- The link between shoulder and elbow of a robot arm: two parallel axes along y, 400 mm apart.
- Datum: shoulder axis, x toward the elbow, y = 0 in the arm's middle plane.
- Shoulder drive: output face at y = 115, boss 52 mm, six M6 on a 40 mm circle, one 4 mm dowel. Its body is 85 mm across up to y = 96, then 68 mm.
- Elbow drive: output face at y = 104, boss 44 mm, six M5 on a 33 mm circle, one 4 mm dowel. Its body is 70 mm across up to y = 86, then 55 mm.
- The link must stay beyond y = 84.5 at the shoulder and along its length, and beyond y = 68.5 at the elbow.
- Five lines, up to 5 mm thick, run inside from drive to drive. The screws are set from the far side.
- The lines pass each hub in an acetal guard with an 11 mm bore. It is 14 mm across and pressed in from the drive's side, where it has a 16 mm collar, 0.8 mm thick.
- A snap-on cover closes the far side of each hub, at y = 141 at the shoulder and y = 127 at the elbow. Its fingers need a bore of 89 and 71 mm, and catch 8 mm under the rim.
- Peak torque: 110 N m at the shoulder.
- Wiped daily. 300 a year.

The link is a beam and a cable duct at once, so I cast it hollow in A356. A sand core forms the duct and comes out at both hubs on the far side, where the screws are set.

Between the hubs the section is a full oval, about 82 mm high and 40 to 52 mm wide, with a 4 mm wall. At 110 N m the narrow end sees about 8 MPa. The foundry's wall governs, and the height gives stiffness where the arm bends.

The hubs are 95 and 77 mm across. Each has a pocket that swallows the drive's body: 87 mm at the shoulder and 71 mm at the elbow, where 3 mm of wall remains. This brings the link close to the joint and shortens the overhang.

Each drive's boss centres in a bored pilot. Webs of 7 and 6 mm take the screws and the dowel, and a 14 mm hole in the middle holds the guard that the lines run through, with a recess for its collar on the drive's side. The open far sides have a bore and a groove for snap-on covers.

CAD program (FreeCAD, mm):

```python
"""Upper arm."""

import math
import FreeCAD as App
import Part
from FreeCAD import Vector


class Module:
    def __init__(self, flange_d, flange, ring, nose, tube_d, boss_d, out_circle, out_screw, dowel, web):
        self.flange_d, self.flange, self.ring, self.nose = flange_d, flange, ring, nose
        self.tube_d, self.boss_d = tube_d, boss_d
        self.out_circle, self.out_screw, self.dowel, self.web = out_circle, out_screw, dowel, web


class Hub:
    def __init__(self, module, x, d, near, far, seat):
        self.module, self.x, self.d = module, x, d
        self.near, self.far, self.seat = near, far, seat


UPPER_LENGTH = 400
RUNNING_GAP = 1
LARGE = Module(flange_d=85, flange=4, ring=18, nose=19, tube_d=12, boss_d=52, out_circle=40, out_screw=6, dowel=4, web=7)
BENDING = Module(flange_d=70, flange=3, ring=12, nose=18, tube_d=12, boss_d=44, out_circle=33, out_screw=5, dowel=4, web=6)  # the elbow drive carries forearm and payload: the medium motor behind a larger reducer
OUT_SCREWS = 6
PILOT = 1.5
SLIP = 0.04
GUARD_COLLAR, GUARD_COLLAR_H = 1.2, 1
STOCK = 1.5
SHOULDER_END, SHOULDER_SEAT = 84, 70
ELBOW_END, ELBOW_SEAT = 68, 68
CAP_SEAT_WALL = 3
FINGER_LENGTH = 10
GROOVE_W = 3
GROOVE_DEPTH = 0.9
UPPER_ROWS = [(0, 86.5, 139, 46.5), (50, 86.5, 139, 43), (120, 86.5, 137, 41.5), (250, 86.5, 131, 41), (340, 86.5, 127, 40), (400, 86.5, 124.5, 36.5)]
UPPER_FULLNESS = 2.8
UPPER_WALL = 4
SHOULDER_HUB = Hub(LARGE, 0, 95, SHOULDER_END + RUNNING_GAP, 141, SHOULDER_SEAT)
ELBOW_HUB = Hub(BENDING, UPPER_LENGTH, 77, ELBOW_END + RUNNING_GAP, 127, ELBOW_SEAT)  # its radius is 1 mm more than that of the elbow housing's 75 mm barrel, for a wall round the reducer
CLEAR = {2: 2.4, 3: 3.4, 4: 4.5, 5: 5.5, 6: 6.6, 8: 9, 10: 11}
CAP_HEAD = {2: (3.8, 1.5), 3: (5.5, 2.5), 4: (7, 3), 5: (8.5, 4), 6: (10, 5), 8: (13, 6), 10: (16, 8)}


def smooth(rows, x):
    """The values of the rows at x, on a curve that flows through them."""
    def rate(i, c):
        a, m, b = rows[max(i - 1, 0)], rows[i], rows[min(i + 1, len(rows) - 1)]
        if a is m or b is m:
            return (b[c] - a[c]) / (b[0] - a[0])
        return ((m[c] - a[c]) / (m[0] - a[0]) * (b[0] - m[0]) + (b[c] - m[c]) / (b[0] - m[0]) * (m[0] - a[0])) / (b[0] - a[0])
    k = max(0, min(len(rows) - 2, sum(row[0] <= x for row in rows) - 1))
    h = rows[k + 1][0] - rows[k][0]
    t = (x - rows[k][0]) / h
    return [(1 + 2 * t) * (1 - t) ** 2 * rows[k][c] + t * (1 - t) ** 2 * h * rate(k, c) + t * t * (3 - 2 * t) * rows[k + 1][c] + t * t * (t - 1) * h * rate(k + 1, c)
            for c in range(1, len(rows[0]))]


def steps(first, last, count):
    return [first + (last - first) * k / count for k in range(count + 1)]


def oval(angle, fullness):
    """A point of the unit superellipse."""
    c, s = math.cos(angle), math.sin(angle)
    r = (abs(c) ** fullness + abs(s) ** fullness) ** (-1 / fullness)
    return r * c, r * s


def inset(surface, level, angle, depth, axis):
    """The point at that level which lies depth under a lofted surface, measured square to it."""
    if not depth:
        return surface(level, angle)
    source = level
    for _ in range(3):
        at = surface(source, angle)
        normal = (surface(source, angle + 1e-3) - surface(source, angle - 1e-3)).cross(surface(source + 0.5, angle) - surface(source - 0.5, angle))
        normal.normalize()
        source = level + depth * normal.dot(axis)
    point = at - normal * depth
    return point + axis * (level - point.dot(axis))


def closed_curve(points):
    curve = Part.BSplineCurve()
    curve.interpolate(Points=points, PeriodicFlag=True, Parameters=[float(k) for k in range(len(points) + 1)])
    return Part.Wire([curve.toShape()])


def round_angles(count, start=0.0):
    return [start + 2 * math.pi * k / count for k in range(count)]


def rod(d, start, end, at, spot=(0, 0)):
    """A cylinder along the Z of at, between two levels."""
    cylinder = Part.makeCylinder(d / 2, end - start, Vector(spot[0], spot[1], start))
    return cylinder.transformed(at.toMatrix())


def circle(d, count, start=0):
    return [(d / 2 * math.cos(a), d / 2 * math.sin(a)) for a in round_angles(count, math.radians(start))]


ALONG_Y = App.Rotation(Vector(1, 0, 0), -90)
FLIP = App.Placement(Vector(0, 0, 0), App.Rotation(Vector(1, 0, 0), 180))


def spin(angle):
    return App.Placement(Vector(0, 0, 0), App.Rotation(Vector(0, 0, 1), angle))


def turn(profile, at):
    """Revolves a half section (r, z) about the Z of at."""
    points = [Vector(r, 0, z) for r, z in profile]
    face = Part.Face(Part.makePolygon(points + points[:1]))
    return face.revolve(Vector(0, 0, 0), Vector(0, 0, 1), 360).transformed(at.toMatrix())


def link_surface(rows, fullness):
    def surface(x, angle):
        near, far, half = smooth(rows, x)
        u, v = oval(angle, fullness)
        return Vector(x, (near + far) / 2 + (far - near) / 2 * u, half * v)
    return surface


def link_body(rows, fullness, wall=0):
    surface = link_surface(rows, fullness)
    sections = [closed_curve([inset(surface, x, a, wall, Vector(1, 0, 0)) for a in round_angles(20)]) for x in steps(rows[0][0], rows[-1][0], 14)]
    return Part.makeLoft(sections, True, False, False, 8)


def output_level(m):
    """Where the output face of a module lies along its axis."""
    return 2 * m.flange + m.ring + m.nose


def out_spots(m):
    return circle(m.out_circle, OUT_SCREWS, 180 / OUT_SCREWS)


def dowel_spot(m):
    return (m.out_circle / 2, 0)


def guard_d(m):
    return m.tube_d + 2


def output_holes(m, at):
    """What a link has in the web that lies on a reducer's output; at is the module's frame."""
    low = output_level(m)
    high = low + m.web
    holes = [rod(CLEAR[m.out_screw], low, high, at, spot) for spot in out_spots(m)]
    return holes + [rod(m.dowel + 0.2, low, high, at, dowel_spot(m)), rod(guard_d(m), low, high, at)]


def pilot_d(m):
    return m.boss_d + SLIP


def bore_steps(bores, top, at, lead=0.4):
    """Stepped bores from top down, with a lead-in at the mouth of the last."""
    points, level = [(0, top)], top
    for k, (d, floor) in enumerate(bores):
        mouth = [(d / 2 + lead, level), (d / 2, level - lead)] if lead and k == len(bores) - 1 else [(d / 2, level)]
        points += [*mouth, (d / 2, floor)]
        level = floor
    return turn([*points, (0, level)], at * spin(170))


def cap_seat_d(d):
    return d - 2 * CAP_SEAT_WALL


def cap_seat(d, catch, floor, top, at):
    """The bore that takes a cap's fingers, and the groove that they catch in."""
    r = cap_seat_d(d) / 2
    return turn([(0, top), (r, top), (r, catch), (r + GROOVE_DEPTH, catch), (r + GROOVE_DEPTH, catch - GROOVE_W), (r, catch - GROOVE_W), (r, floor), (0, floor)], at * spin(175))


def hub_frame(hub):
    """The frame of the module that drives a link's hub."""
    return App.Placement(Vector(hub.x, hub.seat, 0), ALONG_Y)


def hub_steps(hub):
    """The pocket for the reducer and the pilot of its output, in a frame that looks into the hub from the joint."""
    z = output_level(hub.module)
    return hub_frame(hub) * FLIP, hub.seat - hub.near, [(min(hub.module.flange_d + 2, hub.d - 6), PILOT - z), (pilot_d(hub.module), -z)]


def hub_cover_levels(hub):
    top = hub.far - hub.seat
    return top - FINGER_LENGTH + 2, top - FINGER_LENGTH + 1 - GROOVE_W, top


def hub_spot_face(hub):
    """The raised face under the screw heads: its diameter and its level."""
    m = hub.module
    return m.out_circle + CAP_HEAD[m.out_screw][0] + 3, output_level(m) + m.web


def link_skin(rows, fullness, hubs):
    skin = link_body(rows, fullness)
    for hub in hubs:
        at = hub_frame(hub) * spin(180 if hub.x == 0 else 0)
        skin = skin.fuse(rod(hub.d, hub.near - hub.seat, hub.far - hub.seat, at)).removeSplitter()
    return skin


def link_room(rows, fullness, wall, hubs):
    """The core of a link: its hollow, which comes out at each hub on the cover's side."""
    room = link_body(rows, fullness, wall)
    for hub in hubs:
        at = hub_frame(hub) * spin(180 if hub.x == 0 else 0)
        d, face = hub_spot_face(hub)
        r = hub.module.flange_d / 2 + 4.5
        room = room.fuse(rod(cap_seat_d(hub.d) - 2 * STOCK, face - 2, hub.far - hub.seat + 25, at)).removeSplitter()
        room = room.cut(turn([(0, -60), (r, -60), (r, face - 1), (d / 2, face - 1), (d / 2, face + STOCK), (0, face + STOCK)], at)).removeSplitter()
    return room


def machine_hub(part, hub):
    at, top, bores = hub_steps(hub)
    frame = hub_frame(hub)
    d, face = hub_spot_face(hub)
    low = output_level(hub.module)
    cutters = [
        bore_steps(bores, top, at),
        cap_seat(hub.d, *hub_cover_levels(hub), frame),
        rod(d + 2, face, hub.far - hub.seat, frame),
        *output_holes(hub.module, frame),
        # the guard's collar is shut in between the link and the reducer
        rod(guard_d(hub.module) + 2 * GUARD_COLLAR, low, low + GUARD_COLLAR_H, frame),
    ]
    for cutter in cutters:
        part = part.cut(cutter).removeSplitter()
    return part


UPPER_HUBS = (SHOULDER_HUB, ELBOW_HUB)

part = link_skin(UPPER_ROWS, UPPER_FULLNESS, UPPER_HUBS)
part = part.cut(link_room(UPPER_ROWS, UPPER_FULLNESS, UPPER_WALL, UPPER_HUBS)).removeSplitter()
for hub in UPPER_HUBS:
    part = machine_hub(part, hub)

result = part
Part.show(result)
```
